We need the forward pressure tube of a survey vehicle that dives to 300 m in salt water. Count from its front end. A machined ring is fixed to the tube for good at 0 and another at 1,278 mm, both open for the tray; their necks will be machined to whatever section you choose. An equipment tray on round frames of 374 mm slides through the whole length, so keep at least 377 mm clear inside, whatever the tolerances do. Sonar mounts are welded on the outside and need everything beyond 208 mm radius.

The sea presses with 3.0 MPa on the wall and on the closed ends. I want at least twice that before it buckles. The vehicle has to float, so every kilogram here costs foam elsewhere. Ten a year.

At ten a year a standard pipe beats anything rolled or bored. 16 inch schedule 40 in aluminium 6061-T6 measures 406.4 × 12.7 mm. Its radius of 203.2 mm stays inside the 208 allowed, and its nominal 381 mm bore leaves 4 mm for tolerance over the 377 needed.

The wall carries 3.0 × 406.4 / (2 × 12.7) = 48 MPa round and half that lengthwise. Welded 6061 still yields at 96, so the joints hold too. Over 1,278 mm the tube buckles elastically at about 10 MPa, over three times the load, which leaves room for a thin or slightly oval pipe. It weighs 54 kg.

The pipe is sawn to length, and both ends are bevelled by 30° from outside down to a 2 mm root face. With a matching neck on the ring that makes a V which can be welded through the whole wall. Hard anodising waits until the rings and the mounts are on, because welding would burn the coat. The tube itself has no holes.

The part in OpenSCAD (millimetres):

```openscad
// Fore tube.

$fn = 360;

NOSE_SEAM = 730;
MID_SEAM = 2080;
TUBE_D = 406.4;  // ASTM B241; each length is weighed, and the ballast is chosen to suit
TUBE_WALL = 12.7;
TUBE_BORE = TUBE_D - 2 * TUBE_WALL;
RING_BODY = 48;
WELD_NECK = 12;
ROOT_FACE = 2;
BEVEL_ANGLE = 30;
ROOT_D = TUBE_BORE + 2 * ROOT_FACE;
BEVEL_L = (TUBE_WALL - ROOT_FACE) * tan(BEVEL_ANGLE);
RING_L = RING_BODY + WELD_NECK;
RING_LAP = 24;
FORE_FACE = NOSE_SEAM - RING_LAP;
MID_FACE = MID_SEAM + RING_LAP;
FORE_TUBE_L = MID_FACE - FORE_FACE - 2 * RING_L;

module tube(length) {
    rotate_extrude()
        polygon([
            [TUBE_BORE / 2, 0],
            [ROOT_D / 2, 0],
            [TUBE_D / 2, BEVEL_L],
            [TUBE_D / 2, length - BEVEL_L],
            [ROOT_D / 2, length],
            [TUBE_BORE / 2, length]
        ]);
}

tube(FORE_TUBE_L);
```
